This cap closes the front of a stepper motor, bolts it to the machine and carries the front bearing. Measure z back from the mounting face, on the shaft's axis.

- Machine: flange 85 to 86 mm square, pilot 73 × 1.6 mm, four 6.8 mm holes on a 69.6 mm square, 10 mm bolt heads behind the flange.
- Bearing: 40 mm outside, z 4.5 to 16.5. It pushes 150 N forward and 272 N sideways.
- Steel stack: starts at z 19, 85 mm square, corners cut back to 57.5 mm wide arms, register 81 mm and 4 mm deep.
- Winding ends: radius 24.4 to 38 mm, forward to z 10.9; 38.5 mm behind z 21.
- Four M4 screws, heads 6.3 × 2.6 mm, at x −24.3, y 38.3 and every 90 degrees. Heads stay below the face.

The rotor's air gap is 0.1 mm. We need 30,000 a year.

The 0.1 mm air gap rules this part: any error between bearing seat and stack comes straight out of it. So the 40 mm seat and the 81 mm spigot are turned in one chucking on an A380 die casting, which has about 0.5 mm of stock there. The spigot is 3.7 mm long in a 4 mm register, so the cap seats on its face and never bottoms.

A lip with a 35 mm opening stops the bearing's outer ring at z 4.5 and takes the forward push. The hub has a 3.5 mm wall. Round it the casting is hollow down to z 3, which clears the winding ends.

The flange's ears are 9 mm thick. Behind them the body follows the stack's cut-back corners and leaves room for the bolt heads. The screw heads sit in pockets 3.3 mm deep, 0.7 mm below the face; the pockets run out through the flange's edge. Outside faces have 1.5 degrees of draft and cored ones 2.

The part in FreeCAD (millimetres):

```python
"""Front cap."""

from math import radians, sin, tan
import FreeCAD as App
import Part
from FreeCAD import Vector

FRAME, LOBE_W, LOBE_R, RECESS_R = 85, 57.5, 4, 5
FRONT_L = 19
MOUNT_PITCH, MOUNT_D, MOUNT_MOUTH, PILOT_D, PILOT_H = 69.6, 6.8, 7.5, 73, 1.6
EAR_T, EAR_R, CORNER_D, OPENING_D = 9, 5.5, 114.4, 35
EDGE = 0.4
PILOT_PROFILE = [(PILOT_D / 2 - EDGE, -PILOT_H), (PILOT_D / 2, EDGE - PILOT_H), (PILOT_D / 2, 0), (CORNER_D / 2, 0), (CORNER_D / 2 + 3, 3)]
TIE_X, TIE_Y, TIE_HOLE, POCKET_W, POCKET_DEPTH = 24.3, 38.3, 4.5, 8, 3.3
DRAFT, CORE_DRAFT, STOCK = 1.5, 2, 0.5
FLOOR, HUB_WALL, HOLLOW_D, RIB_T, CORE_HOLE = 3, 3.5, 77.8, 2.4, 5
REGISTER_D = 81
SPIGOT_D, SPIGOT_L = REGISTER_D, 3.7  # line to line
FRONT_BEARING, FRONT_SEAT = (17, 40, 12, 24.4), 4.5  # 6203
FRONT_HUB = FRONT_SEAT + FRONT_BEARING[2] + 1

X_AXIS, Z_AXIS = Vector(1, 0, 0), Vector(0, 0, 1)


def lean(depth, angle=CORE_DRAFT):
    return depth * tan(radians(angle))


def tie_places(hand):
    """The four tie screws as seen from the front (hand 1) or from the rear (hand -1)."""
    return [App.Placement(Vector(), App.Rotation(Z_AXIS, 90 * i)) * App.Placement(Vector(hand * TIE_X, TIE_Y, 0), App.Rotation())
            for i in range(4)]


def rounded(points, radii):
    """Closed wire through the points, each corner rounded to its radius (0 for sharp)."""
    corners = []
    for i, (p, r) in enumerate(zip(points, radii)):
        u = (points[i - 1] - p).normalize()
        v = (points[(i + 1) % len(points)] - p).normalize()
        half = u.getAngle(v) / 2
        middle = p + (u + v).normalize() * (r / sin(half) - r)
        corners.append((p + u * (r / tan(half)), middle, p + v * (r / tan(half))))
    edges = []
    for i, (start, middle, end) in enumerate(corners):
        if radii[i]:
            edges.append(Part.Arc(start, middle, end).toShape())
        edges.append(Part.LineSegment(end, corners[(i + 1) % len(corners)][0]).toShape())
    return Part.Wire(edges)


def ear_outline(z, inset):
    """Square section of the mounting ears."""
    a = FRAME / 2 - inset
    return rounded([Vector(a, -a, z), Vector(a, a, z), Vector(-a, a, z), Vector(-a, -a, z)], [EAR_R - inset] * 4)


def outline(z, inset):
    """Section of the stack and the caps: a square with its corners recessed for the mounting bolts."""
    a, b = FRAME / 2 - inset, LOBE_W / 2 - inset
    points = [(a, -b), (a, b), (b, b), (b, a), (-b, a), (-b, b),
              (-a, b), (-a, -b), (-b, -b), (-b, -a), (b, -a), (b, -b)]
    return rounded([Vector(x, y, z) for x, y in points], [LOBE_R - inset, LOBE_R - inset, RECESS_R + inset] * 4)


def cap_core(length, bearing, hub_top, rib_top, hand):
    """What the die's core leaves open in a cap: coil room and the spare lobes. It opens the bearing's pocket too, which is drawn only as turned."""
    top, r = length + SPIGOT_L, bearing[1] / 2
    points = [(0, hub_top), (r + HUB_WALL, hub_top), (r + HUB_WALL + lean(hub_top - FLOOR), FLOOR),
              (HOLLOW_D / 2 - lean(top - FLOOR), FLOOR), (HOLLOW_D / 2, top), (0, top)]
    profile = rounded([Vector(x, 0, z) for x, z in points], [0, 0, 1.5, 1.5, 0, 0])
    core = Part.Face(profile).revolve(Vector(), Z_AXIS, 360)

    # the wedge narrows along y, then is stood up along z
    inset = lean(rib_top - FLOOR)
    rib = Part.makeWedge(r + 1, FLOOR, -RIB_T / 2, inset - RIB_T / 2, r + 1 + inset,
                         FRAME / 2, rib_top, RIB_T / 2, RIB_T / 2 - inset, FRAME / 2 - inset)
    rib = rib.rotated(Vector(), X_AXIS, 90)
    core = core.cut([rib.rotated(Vector(), Z_AXIS, 45 + 90 * i) for i in range(4)])

    # curved edges where the ribs, on the diagonals, run into the walls
    rib_ends = []
    for e in core.Edges:
        c = e.CenterOfMass
        if not isinstance(e.Curve, Part.Line) and abs(abs(c.x) - abs(c.y)) < RIB_T and abs(c.x) > 1:
            rib_ends.append(e)
    core = core.makeFillet(0.6, rib_ends)

    depth = length + STOCK - FLOOR
    hole = Part.makeCone(CORE_HOLE / 2 - lean(depth), CORE_HOLE / 2, depth, Vector(-hand * (TIE_X - 0.7), TIE_Y - 0.5, FLOOR))
    return core.fuse([hole.rotated(Vector(), Z_AXIS, 90 * i) for i in range(4)])


def spigot_profile(length):
    """Turned end, spigot and face by which a cap seats in the stack."""
    r, top = SPIGOT_D / 2, length + SPIGOT_L
    return [(r - EDGE, top), (r, top - EDGE), (r, length)]


def seat_profile(bearing, seat, hub_top):
    """Bored H6 bearing seat."""
    r = bearing[1] / 2
    return [(r + EDGE, hub_top), (r, hub_top - EDGE), (r, seat)]


def pocket_section(z, r):
    """Screw head pocket, open to the outside."""
    arc = Part.Arc(Vector(-r, 0, z), Vector(0, -r, z), Vector(r, 0, z)).toShape()
    sides = Part.makePolygon([Vector(r, 0, z), Vector(r, POCKET_W, z), Vector(-r, POCKET_W, z), Vector(-r, 0, z)])
    return Part.Wire([arc] + sides.Edges)


def front_casting():
    ears = Part.makeLoft([ear_outline(-STOCK, lean(EAR_T + STOCK, DRAFT)), ear_outline(EAR_T, 0)], True, True)
    top = FRONT_L + STOCK
    lobes = Part.makeLoft([outline(EAR_T, 0), outline(top, lean(top - EAR_T, DRAFT))], True, True)
    pilot = Part.makeCylinder(PILOT_D / 2 + STOCK, PILOT_H, Vector(0, 0, -PILOT_H))
    spigot = Part.makeCylinder(SPIGOT_D / 2 + STOCK, SPIGOT_L, Vector(0, 0, FRONT_L))
    casting = ears.fuse([lobes, pilot, spigot]).removeSplitter()

    r = (POCKET_W - 0.2) / 2
    pocket = Part.makeLoft([pocket_section(-STOCK, r + lean(POCKET_DEPTH + STOCK)), pocket_section(POCKET_DEPTH, r)], True, True)
    casting = casting.cut([pocket.transformed(place.toMatrix()) for place in tie_places(-1)])

    # upright edges at the mouths of the pockets
    mouths = []
    for e in casting.Edges:
        c = e.CenterOfMass
        if e.BoundBox.ZLength > 1 and c.z < POCKET_DEPTH and max(abs(c.x), abs(c.y)) > FRAME / 2 - 1:
            mouths.append(e)
    casting = casting.makeFillet(0.8, mouths)
    return casting.cut(cap_core(FRONT_L, FRONT_BEARING, FRONT_HUB, EAR_T + 1, -1))


turned = [(OPENING_D / 2, -PILOT_H), *PILOT_PROFILE, (PILOT_PROFILE[-1][0], FRONT_L), *spigot_profile(FRONT_L)[::-1],
          (FRONT_BEARING[1] / 2 + EDGE, FRONT_L + SPIGOT_L), *seat_profile(FRONT_BEARING, FRONT_SEAT, FRONT_HUB),
          (OPENING_D / 2, FRONT_SEAT)]
turned = Part.makePolygon([Vector(x, 0, z) for x, z in turned + turned[:1]])
cap = front_casting().common(Part.Face(turned).revolve(Vector(), Z_AXIS, 360))

tie_hole = Part.makeCylinder(TIE_HOLE / 2, FRONT_L + 2, Vector(0, 0, -1))
holes = [tie_hole.transformed(place.toMatrix()) for place in tie_places(-1)]
for x in (-MOUNT_PITCH / 2, MOUNT_PITCH / 2):
    for y in (-MOUNT_PITCH / 2, MOUNT_PITCH / 2):
        holes.append(Part.makeCylinder(MOUNT_D / 2, EAR_T + 2, Vector(x, y, -1)))
        holes.append(Part.makeCone(MOUNT_MOUTH / 2, MOUNT_D / 2, (MOUNT_MOUTH - MOUNT_D) / 2, Vector(x, y, 0)))

result = cap.cut(holes).removeSplitter()
Part.show(result)
```
